An operator's hand-held pendant hangs on a plate at the side of a small robot. Its lead, 5.5 mm thick, needs a place beside it where several loops can be hung and lifted off with one hand.

Datum: the upright line of the two M4 screws that hold the part, on the plate's face. The screws are 12 mm apart.

1. The pendant's side is 9.5 mm from that line and 22 mm proud of the plate.
2. Loops must not slip off when the lead is tugged; allow 50 N downward at the outer end.
3. No edge may cut the lead or a hand.
4. Resin and solvent get on it from gloves.

150 a year.

A strip bent twice does this job: a foot on the plate, an arm standing out, and an upturned lip. It is laser-cut from 3 mm stainless steel 304, folded and then tumbled, which rounds the edges that lead and hands touch. There is no paint for the lead to wear off.

The strip is 18 mm wide, the most that clears the pendant with 0.5 mm to spare. The arm is 35 mm long between plate and lip, but the pendant stands beside its first 22 mm, and no lead can hang down through the 0.5 mm gap. That leaves 13 mm for loops. Two leads side by side take 11 mm of it, and a second layer on them reaches 11 mm above the arm, still below the lip's edge. So the hook holds four loops while the pendant hangs in its place. The lip rises 14 mm above the arm, so a tugged loop stays on but still lifts over.

The weakest section is the foot at its upper 4.5 mm screw hole. There 50 N at the lip's outer face, 38 mm out, gives 1,900 / (13.5 x 3² / 6) = 94 MPa, well under the 205 MPa yield.

CAD program (build123d, mm):

```python
"""Lead hook. x = 0 is the screws' line and z = 0 the plate's face; y points up, z out from the plate.

The upper screw is 6 below the origin. Of HOOK_SCREWS only the heights are used here.
"""

from functools import cache
from build123d import *

UP = (0, 0, 1)
RIGHT = (1, 0, 0)
BACK = (0, 1, 0)
CUT = Mode.SUBTRACT


def both(size, middle=0):
    return middle - size, middle + size


def grid(xs, ys):
    return [(x, y) for x in xs for y in ys]


CLEAR = {3: 3.4, 4: 4.5, 5: 5.5, 6: 6.6, 8: 9, 16: 17.5}
BRACKET_T = 3
HOOK_SCREWS = grid([-44.5], (-18, -6))


def at(x=0, y=0, z=0, up=UP, along=None):
    """A place whose z points along up, and whose x along along."""
    return Location(Plane((x, y, z), along or (BACK if abs(up[0]) == 1 else RIGHT), up))


def on(points, z=0, up=UP, origin=(0, 0)):
    return [at(origin[0] + x, origin[1] + y, z, up) for x, y in points]


def rod(diameter, zs, places=(Location(),), mode=Mode.ADD):
    with Locations(*[place * Pos(0, 0, sum(zs) / 2) for place in places]):
        Cylinder(diameter / 2, abs(zs[1] - zs[0]), mode=mode)


def drill(diameter, places, depth):
    rod(diameter, (-depth, 0), places, CUT)


def strip(plane, path, thickness, radius):
    """The section of a bent sheet: one face runs along path, and the metal lies to its left."""
    near = [Vector(*point) for point in path]
    lefts = [Vector(0, 0, 1).cross((b - a).normalized()) for a, b in zip(near, near[1:])]
    pairs = list(zip([lefts[0], *lefts], [*lefts, lefts[-1]]))
    far = [point + (a + b) * (thickness / (1 + a.dot(b))) for point, (a, b) in zip(near, pairs)]
    with BuildSketch(plane) as section:
        Polygon(*[(point.X, point.Y) for point in near + far[::-1]], align=None)
        for one, other, (a, b) in list(zip(near, far, pairs))[1:-1]:
            inner, outer = (other, one) if a.cross(b).Z > 0 else (one, other)
            fillet(section.vertices().sort_by_distance(inner)[0], radius)
            fillet(section.vertices().sort_by_distance(outer)[0], radius + thickness)
    return section.sketch


def fold(plane, path, thickness, span):
    extrude(strip(plane.offset(span[0]), path, thickness, thickness), amount=span[1] - span[0], dir=plane.z_dir)


@cache
def make_lead_hook():
    with BuildPart() as hook:
        fold(Plane.YZ, [(-25, 0), (8, 0), (8, 35), (22, 35)], BRACKET_T, both(9))
        drill(CLEAR[4], on([(0, y) for x, y in HOOK_SCREWS], BRACKET_T), BRACKET_T)
    return hook.part


result = make_lead_hook()
```
